- Covers the cut end of a scooter's crossbar, so that a dropped or landed bar cannot punch a ring into skin or mat.
- Datum: the tube's end face, z = 0, outward positive.
- Tube: aluminium, 22.2 mm outside, raw drawn bore of 17.4 mm that varies by a few tenths, sawn square.
- Grip, soft, already fitted: stands out to z = 2.5. It has a recess 26.6 mm across from z = 0 to 1.1, then a lip with a 25.6 mm opening.
- Must stay on under a pull of 100 N, also after years in place.
- Fitted with a mallet, without glue.
- Hands touch it; sweat and drops.
- 60,000 a year, two to a scooter.

The head must resist a sharp tube edge while the shank must give, and hard TPU of about 55 Shore D does both. About 3 mm of it lies over the tube's edge, under a dome that rises to z = 5. The dome keeps a landing off the rim.

The bore varies, so a solid plug would be loose in one tube and jam in the next. Four thin fins, 18.2 mm across, are 0.8 mm oversize and bend back as the cap goes in. They are 0.7 mm thick at the tip and 1 mm at the root. A tapered pilot, 16.9 mm across, guides the 20 mm shank while it is struck. I estimate 280 N to pull it out, half of that once the plastic relaxes; this needs testing.

As a second hold, a 26.6 mm bead snaps behind the grip's lip. The shank is hollow, to keep its walls thin. It is injection moulded; two slides part along the shank so that the fins release, and the dome has no seam.

The model, in FreeCAD:

```python
"""Bar end. On the bar's end face: a hard domed head that covers the cut tube, and a shank with thin fins, as moulded, that is knocked into it."""

from math import asin, cos, radians, sin, tan

import FreeCAD as App
import Part
from FreeCAD import Vector

DRAFT = 0.6
CORNER_R = 0.8
BAR_D = 22.2
BAR_WALL, BAR_L = 2.4, 430
BAR_BORE = BAR_D - 2 * BAR_WALL
GRIP_L = 116.5
GRIP_Y = 101
CAP_D, CAP_RISE, CAP_GAP = 25, 2.5, 0.3
CAP_RIM = GRIP_Y + GRIP_L - BAR_L / 2
FINS, FIN_PITCH, FIN_DEPTH, FIN_LAND, FIN_ROOT, CAP_WALL, CAP_DRAFT = 4, 4, 2, 0.7, 1, 1.6, 2
FIN_SQUEEZE, PILOT_PLAY, PILOT_L = 0.8, 0.5, 2  # the thin fins are larger than the raw tube's bore, the tapered pilot smaller
BEAD_R, BEAD_H = 13.3, 1.1  # snaps behind the grip's lip


def lean(height, angle=DRAFT):
    """How far a drafted wall leans over its height."""
    return height * tan(radians(angle))


fin_r, pilot_r, length = (BAR_BORE + FIN_SQUEEZE) / 2, (BAR_BORE - PILOT_PLAY) / 2, (FINS + 1) * FIN_PITCH
root_r, hollow_r = fin_r - FIN_DEPTH, fin_r - FIN_DEPTH - CAP_WALL
back = FIN_PITCH - FIN_ROOT
fin = ((root_r, back), (fin_r, back), (fin_r, back + FIN_LAND), (root_r, FIN_PITCH))
fins = [(r, -k * FIN_PITCH - drop) for k in range(FINS) for r, drop in fin]
pilot = ((root_r, PILOT_L - length), (pilot_r, PILOT_L - length), (pilot_r, PILOT_L - FIN_LAND - length), (root_r, -length))

top = CAP_RIM + CAP_RISE
dome_r = ((CAP_D / 2) ** 2 + CAP_RISE**2) / (2 * CAP_RISE)
half = asin(CAP_D / 2 / dome_r) / 2

dome = Part.Arc(
    Vector(0, 0, top),
    Vector(dome_r * sin(half), 0, top - dome_r * (1 - cos(half))),
    Vector(CAP_D / 2, 0, CAP_RIM),
).toShape()
outline = Part.makePolygon([
    Vector(r, 0, z)
    for r, z in [
        (CAP_D / 2, CAP_RIM), (CAP_D / 2, BEAD_H), (BEAD_R, BEAD_H), (BEAD_R, BEAD_H - CAP_GAP),
        (CAP_D / 2 + CAP_GAP, lean(CAP_D / 2 - fin_r, CAP_DRAFT)), (fin_r, 0), (root_r, 0), *fins, *pilot,
        (hollow_r, -length), (hollow_r - lean(length), CAP_WALL), (0, CAP_WALL), (0, top),
    ]
])
profile = Part.Face(Part.Wire([dome, *outline.Edges]))
cap = profile.revolve(Vector(0, 0, 0), Vector(0, 0, 1), 360)

hollow_edge = [e for e in cap.Edges if all(abs(v.Z - CAP_WALL) < 1e-6 for v in e.Vertexes)]
cap = cap.makeFillet(CORNER_R, hollow_edge)

result = cap
Part.show(result)
```
